A window robot blows its air out through an opening in each flank of its shell, and the user's fingers lift it there; this part fills one opening. Measured from the body's middle on the glass, the opening has corners at (41.7, ±22), (43.5, ±50.3) and (65, ±35.2) mm with radii of 60, 5.5 and 12, all 0.1 mm larger, and narrows upward by 0.5° a side. The shell's surface there falls from z = 70.7 at the inner edge to 56 at the outer. Two shell bosses for 2.2 mm screws end at z = 54.6, at (47, ±52). A duct's tray closes the space below at z = 52.35 and feeds air in between y = 10 and 38. At least 150 mm² must stay open, yet no finger may pass. Lifting puts about 6 N on each. We need 100,000 a year.

Air must get out, fingers must get a hold, and the face must continue the shell. An ABS moulding does all three in one piece. Its top follows the shell's surface, and a scoop about 8 mm deep is sunk into it for the fingertips.

Thirteen slots, 1.8 mm wide at 5.1 mm pitch, run through the scoop's floor. Eight of them are 10 to 4 mm long, shortening toward the end as the scoop narrows. The other five, from y = 10.2 to 30.6, lie over the duct's opening and run outward to 16 mm, into the scoop's outer slope. All thirteen leave about 250 mm² open. The back is hollow, so air that enters at one side reaches all the slots, but not freely. Between the scoop's floor and the tray the hollow is a wedge, 6 mm high at the inner wall and closing 11 mm further out, so its section is only about 34 mm². The eight shorter slots get their air through it. If the five over the duct shortened in the same way, they would add only 60 mm², and at most 94 mm² would count instead of the 150 needed. At 16 mm they give 140 mm², or 126 with the first half covered by the tray, and about 160 with the wedge.

The sides lean 0.5° like the opening, so the part goes in from inside. Two ears, 2.1 mm thick, reach under the shell's bosses from z = 52.5 to 54.6. They take the screws and stop the grille from being pulled out. The scoop faces up and the hollow down, so a plain two-part mould forms everything, with its halves meeting in the slots.

CAD program (CadQuery, mm):

```python
"""Grille."""

import math
import cadquery as cq

PIN_DRAFT = 0.5
WALL = 2
THIN = 1.5
SMALL_CLEAR = 2.5
SMALL_BOSS = 4.6
PAD_Y = 74  # each pad's axis from the middle
BODY_R, HEIGHT = 73, 78
SEAM_Z, RIM_BAND = 32, 3
SKIRT_LEAN = 18
CROWN_R_LONG, CROWN_R_CROSS = 520, 300
FOOT_BLEND = 0.8
NOSE_BOW = 0.06
SKIN_ROWS = [  # a quarter: the crease (centre y, angle, z), the spine's foot (x, y, z), the crown's edge (x, y)
    (0, 0, 55, (40.5, 0, 71.5), (37, 0)),
    (37, 0, 54, (40.5, 37, 70), (37, 37)),
    (PAD_Y, 0, 50.5, (40.5, 72, 65.5), (37, 70)),
    (PAD_Y, 22.5, 47.5, (40.5, 95, 61), (36.5, 91)),
    (PAD_Y, 45, 44, (39, 117, 54), (34, 106)),
    (PAD_Y, 60, 42, (32, 132.5, 47.5), (26, 116)),
    (PAD_Y, 75, 40.7, (17.5, 141, 43.8), (14, 123)),
    (PAD_Y, 90, 40.2, (0, 143.5, 43), (0, 125.5))]
GRILLE_IN, GRILLE_OUT = 41.7, 65
GRILLE_CORNERS = [(GRILLE_IN, 22, 60), (43.5, 50.3, 5.5), (GRILLE_OUT, 35.2, 12)]  # x, y, radius
GRILLE_Z = 52.5
SCOOP_FLOOR = [(43.6, 22, 60), (44.6, 40, 2), (55.5, 30, 9)]  # the finger scoop
SCOOP_MOUTH = [(43.1, 22, 60), (44.9, 50.3, 5.5), (65.2, 35, 12)]
SCOOP_FLOOR_Z, SCOOP_MOUTH_Z, SCOOP_TILT = 83.5, 99, 28  # the two planes at x = 0
SLOT_COUNT, SLOT_PITCH, SLOT_W, SLOT_X = 13, 5.1, 1.8, 44.4
SLOT_LENGTHS = [10, 9.5, 9, 8.5, 7.5, 6, 4]  # from the middle outward
DUCT_SLOTS, DUCT_SLOT_L = 5, 16  # the last slots lie over the duct's opening and pass most of the air
GRILLE_EAR, EAR_T = (47, 52), 2.1


def tan(angle):
    return math.tan(math.radians(angle))


def polar(radius, angle):
    return radius * math.cos(math.radians(angle)), radius * math.sin(math.radians(angle))


def row(count, pitch):
    return [(k - (count - 1) / 2) * pitch for k in range(count)]


def rounded(corners):
    """The outline of a polygon with round corners: (x, y, radius)."""
    points = [cq.Vector(x, y, 0) for x, y, _ in corners]
    face = cq.Face.makeFromWires(cq.Wire.makePolygon(points, close=True))
    for point, (_, _, radius) in zip(points, corners):
        corner = min(face.Vertices(), key=lambda v: (v.Center() - point).Length)
        face = face.fillet2D(radius, [corner])
    return face.outerWire()


def mirrored(corners):
    """Corners above the x axis, with their images below it, anticlockwise."""
    return [(x, -y, r) for x, y, r in corners] + corners[::-1]


def grown(outline, amount):
    return outline.offset2D(amount)[0] if amount else outline


def drafted(outline, root, tip, draft):
    """The outline's prism from height root, narrowing toward height tip."""
    return cq.Workplane("XY").add(outline).toPending().extrude(tip - root, taper=draft).translate((0, 0, root))


def crown_z(x, y):
    return HEIGHT - CROWN_R_LONG + math.sqrt((CROWN_R_LONG - CROWN_R_CROSS + math.sqrt(CROWN_R_CROSS ** 2 - x * x)) ** 2 - y * y)


def under_wing(depth=0):
    """All that lies under the body's wing, between the crease and the spine's foot, sunk by depth."""
    quarter = []
    for y, angle, z, foot, top in SKIN_ROWS:
        crease = cq.Vector(*polar(BODY_R - (z - SEAM_Z - RIM_BAND) * tan(SKIRT_LEAN), angle), z) + cq.Vector(0, y, 0)
        quarter.append((crease, cq.Vector(*foot), cq.Vector(*top, crown_z(*top))))
    half = [tuple(cq.Vector(p.x, -p.y, p.z) for p in station) for station in quarter[:0:-1]] + quarter
    chords = [b[1] - a[1] for a, b in zip(half, half[1:])]
    steps = [sum(c.Length for c in chords[:k]) for k in range(len(half))]
    ways = [cq.Vector(1, 0, 0), *(a.normalized() + b.normalized() for a, b in zip(chords, chords[1:])), cq.Vector(-1, 0, 0)]
    sections = []
    for (crease, foot, top), way in zip(half, ways):
        bow = (foot + top) * 0.5 + way.cross(top - foot).normalized() * (NOSE_BOW * (top - foot).Length)
        wing, flank = (foot - crease).normalized(), (bow - foot).normalized()
        first, second = way.cross(wing).normalized(), way.cross(flank).normalized()
        crease = crease - first * depth
        foot = foot - (first + second) * (depth / (1 + first.dot(second)))
        sections.append((crease - wing * 8, foot - wing * FOOT_BLEND))
    sides = []
    for points in zip(*sections):
        across = cq.Vector((points[1] - points[0]).Length / steps[1], 0, 0)
        sides.append(cq.Edge.makeSpline(list(points), tangents=[across, across * -1], parameters=steps, scale=False))
    return cq.Solid.extrudeLinear(cq.Face.makeRuledSurface(*sides), cq.Vector(0, 0, -40))


def grille_plan(amount=0):
    return grown(rounded(mirrored(GRILLE_CORNERS)), amount)


def scoop(depth=0):
    """The finger scoop of a grille, between a sloping floor and a sloping mouth; with depth, its back."""
    sections = []
    for corners, z, tilt in ((SCOOP_FLOOR, SCOOP_FLOOR_Z, SCOOP_TILT), (SCOOP_MOUTH, SCOOP_MOUTH_Z, SCOOP_TILT + 4.5)):
        stretch = 1 / math.cos(math.radians(tilt))
        plan = grown(rounded(mirrored([(x * stretch, y, r) for x, y, r in corners])), 0.6 * depth)
        sections.append(plan.rotate(cq.Vector(0, 0, 0), cq.Vector(0, 1, 0), tilt).translate(cq.Vector(0, 0, z - depth)))
    hollow = cq.Workplane(obj=cq.Solid.makeLoft(sections, True))
    return hollow.union(cq.Solid.extrudeLinear(cq.Face.makeFromWires(sections[1]), cq.Vector(0, 0, 10)))


room = (
    drafted(grille_plan(-THIN - 0.3), GRILLE_Z, HEIGHT, PIN_DRAFT)
    .intersect(under_wing(WALL))
    .cut(scoop(WALL))
)

ears = (
    cq.Workplane("XY", origin=(GRILLE_EAR[0], 0, GRILLE_Z))
    .slot2D(2 * GRILLE_EAR[1] + SMALL_BOSS + 2, SMALL_BOSS + 2, 90)
    .pushPoints([(0, -GRILLE_EAR[1]), (0, GRILLE_EAR[1])])
    .circle(SMALL_CLEAR / 2)
    .extrude(EAR_T)
)

slots = cq.Workplane("XY", origin=(0, 0, GRILLE_Z))
for k, y in enumerate(row(SLOT_COUNT, SLOT_PITCH)):
    length = DUCT_SLOT_L if k >= SLOT_COUNT - DUCT_SLOTS else SLOT_LENGTHS[abs(k - SLOT_COUNT // 2)]
    slots = slots.pushPoints([(SLOT_X + length / 2, y)]).slot2D(length, SLOT_W)
slots = slots.extrude(HEIGHT - GRILLE_Z)

grille = (
    drafted(grille_plan(), GRILLE_Z, HEIGHT, PIN_DRAFT)
    .intersect(under_wing())
    .union(ears)
    .cut(scoop())
    .cut(room)
    .cut(slots)
)

result = grille
```
